Design the reinforcement for the root of a spraying drone's arm. The arm is an aluminium tube, 38 mm outside with a 1 mm wall, that starts 64 mm from the frame's centre. All distances here run from that centre along the arm.

Two split clamps with 40 mm bores, each 14 mm wide, grip the root at 78 and 146 mm. A vertical M4 bolt crosses the arm at 78 mm, through a 4.2 mm hole in the tube. At 112 mm the tube has a 10 mm hole in each side, level with its axis, for a hose grommet. A collar with a 40.3 mm bore sits between 153 and 182 mm.

The rotor lifts up to 130 N at 650 mm. The part lives outdoors in pesticide spray. We build 500 machines a year with four arms each, so 2,000 pieces.

At the outer clamp's face, 153 mm out, the rotor's lift bends the arm with 130 × 0.497 = 65 N m. The bare tube would see 62 MPa there, under the clamp's edge. A sleeve that fills the clamp's 40 mm bore adds metal where it counts: with a 0.8 mm wall the pair sees 33 MPa.

The bore is 38.4 mm, which leaves 0.2 mm a side for adhesive. I use 6061-T6 tube, like the arm, so both expand alike. It is only sawn, drilled and anodised.

The sleeve starts flush with the tube at 64 mm and runs to 235 mm, well past the collar. Where it ends the moment has dropped to 54 N m, and the tube alone takes that at 51 MPa. The 4.2 mm cross hole and the 10 mm side holes match the tube's. The side holes lie at the height of the axis, where lift causes little bending stress.

The part in CadQuery (millimetres):

```python
"""Arm sleeve."""

import cadquery as cq

CLAMP_RS = (78, 146)
CROSS_HOLE_D = 4.2
GROMMET_HOLE_D = 10
TUBE_FROM = 64
SLEEVE_D, SLEEVE_WALL, SLEEVE_TO = 40, 0.8, 235
HOSE_IN_R = 112
d = SLEEVE_D
wall = SLEEVE_WALL
end = SLEEVE_TO

pipe = (
    cq.Workplane("YZ")
    .workplane(offset=TUBE_FROM)
    .circle(d / 2)
    .circle(d / 2 - wall)
    .extrude(end - TUBE_FROM)
)
cross_hole = (
    cq.Workplane("XY")
    .center(CLAMP_RS[0], 0)
    .circle(CROSS_HOLE_D / 2)
    .extrude(d, both=True)
)
grommet_hole = (
    cq.Workplane("XZ")
    .center(HOSE_IN_R, 0)
    .circle(GROMMET_HOLE_D / 2)
    .extrude(d, both=True)
)

result = pipe.cut(cross_hole).cut(grommet_hole)
```
